- A motor leaves the factory with a ground shaft end and a key in it; this part covers both until the coupling goes on.
- Datum: the shaft's shoulder, z = 0, positive towards the shaft's end.
- Shaft: 14 mm, 30 mm long, with a 0.5 mm chamfer.
- Key: 5 mm wide, from z = 6 to 26, its top 9 mm from the axis.
- The shoulder is 18 mm across. Round it lies a recess 65 mm wide with its floor at z = -0.5, in which a shaft seal shows up to 28 mm.
- It has to stay on in transport, and come off by hand with a straight pull.
- Indoor storage, no load but knocks.
- 1,500 a year.

The key is what makes a plain tube fail here: it stands 2 mm out of the shaft. The sleeve has a pocket for it, 5.8 mm wide inside and reaching 9.5 mm from the axis. The pocket also interrupts the round wall, so the sleeve can spring open a little.

That spring gives the grip. A bead at z = 21 is 0.25 mm smaller than the shaft, with a 2.5 mm ramp for pushing on. The rest of the bore is free or just touches.

The wall is about 1 mm and the end is closed by a low dome, 33.5 mm from the shoulder. Fine ribs along the outside give fingers a hold. A 22 mm collar, 0.9 mm thick, covers the shoulder and the seal's lip.

LDPE does not mark a ground seat. It is moulded in two plates that part under the collar, with 0.6° of draft on the pocket.

The part in build123d (millimetres):

```python
"""Shaft sleeve. The pocket for the key looks along x; it lets the wall spring open where a bead grips the shaft."""

import math
from build123d import *

EDGE = 0.3
FRONT_BEARING, REAR_BEARING = (15, 35, 11), (12, 32, 10)  # the motor's bearings: bore, outside, width; the sleeve takes no size from them
SHAFT_D, SHAFT_L = 14, 30
KEY_W = 5
KEY_L = 20
KEY_Z = 16
JOURNAL_TIGHT = 0.01
SLEEVE_D, SLEEVE_L, SLEEVE_DOME, SLEEVE_DIMPLE, SLEEVE_RIBS = 16.6, 31.5, 2, 4.4, 48
SLEEVE_RIM_D, SLEEVE_RIM_T, SLEEVE_BLEND, SLEEVE_POCKET_R, SLEEVE_POCKET_L = 22, 0.9, 0.7, 10.4, 30
BEAD_W = 2
BEAD_RAMP = 2.5
SLEEVE_WALL, SLEEVE_BEAD_AT, SLEEVE_TIGHT = 1, 21, 0.25
ON_BASE = (Align.CENTER, Align.CENTER, Align.MIN)


def polar(radius, angle, side=0):
    """A point at that radius and angle, moved sideways towards larger angles."""
    c, s = math.cos(math.radians(angle)), math.sin(math.radians(angle))
    return (radius * c - side * s, radius * s + side * c)


def slope(angle):
    return math.tan(math.radians(angle))


def half_section(outline):
    with BuildSketch(Plane.XZ, mode=Mode.PRIVATE) as section:
        with BuildLine():
            for start, end in zip(outline, outline[1:] + outline[:1]):
                ends = (start[0] / 2, start[1]), (end[0] / 2, end[1])
                if len(end) == 3:
                    RadiusArc(*ends, end[2])
                else:
                    Line(*ends)
        make_face()
    return section.sketch


DRIVE_END, FRONT_JOURNAL, REAR_JOURNAL = (size + JOURNAL_TIGHT for size in (SHAFT_D, FRONT_BEARING[0], REAR_BEARING[0]))


def bead_in(bore, grip, z):
    """Outline of a gripping bead in a bore: a long ramp from the mouth, a land and a short ramp."""
    return [(bore, z - BEAD_W / 4 - BEAD_RAMP), (grip, z - BEAD_W / 4), (grip, z + BEAD_W / 4), (bore, z + BEAD_W / 2)]


lean = 2 * slope(0.6)
tip = SLEEVE_D - lean * SLEEVE_L
with BuildPart() as sleeve:
    for z in (0, SLEEVE_L):
        with BuildSketch(Plane.XY.offset(z)):
            crest = (SLEEVE_D - lean * z) / 2
            Polygon(*[polar(crest - 0.15 * (k % 2), 180 * k / SLEEVE_RIBS) for k in range(2 * SLEEVE_RIBS)], align=None)
    loft(ruled=True)
    revolve(half_section([(0, SLEEVE_L), (tip - 0.4, SLEEVE_L), (tip - 4, SLEEVE_L + 1.4, -2),
                          (SLEEVE_DIMPLE, SLEEVE_L + SLEEVE_DOME), (0, SLEEVE_L + SLEEVE_DOME - EDGE)]), Axis.Z)
    Cylinder(SLEEVE_RIM_D / 2, SLEEVE_RIM_T, align=ON_BASE)
    with Locations((0, 0, SLEEVE_RIM_T)):  # the ribs rise from a blend
        Cone(SLEEVE_D / 2 + SLEEVE_BLEND, SLEEVE_D / 2 + 0.1, SLEEVE_BLEND, align=ON_BASE)
    with BuildPart(mode=Mode.PRIVATE) as pocket:
        with BuildSketch():
            Rectangle(SLEEVE_POCKET_R, KEY_W + 0.8 + 2 * SLEEVE_WALL, align=(Align.MIN, Align.CENTER))
        extrude(amount=SLEEVE_POCKET_L, taper=0.6)
        fillet(pocket.edges().group_by(Axis.Z)[-1].sort_by(Axis.X)[-1], 2.5)
    add(pocket.part)
    with BuildSketch():
        Rectangle(SLEEVE_POCKET_R - SLEEVE_WALL + 0.1, KEY_W + 0.8, align=(Align.MIN, Align.CENTER))
    extrude(amount=KEY_Z + KEY_L / 2 + 1, taper=0.6, mode=Mode.SUBTRACT)
    bead = bead_in(DRIVE_END + 0.2, DRIVE_END - SLEEVE_TIGHT, SLEEVE_BEAD_AT)
    revolve(half_section([(0, 0), (DRIVE_END + 0.7, 0), *bead, (DRIVE_END, SHAFT_L), (DRIVE_END - 3, SLEEVE_L + 0.2), (0, SLEEVE_L + 0.8)]), Axis.Z, mode=Mode.SUBTRACT)

result = sleeve.part
```
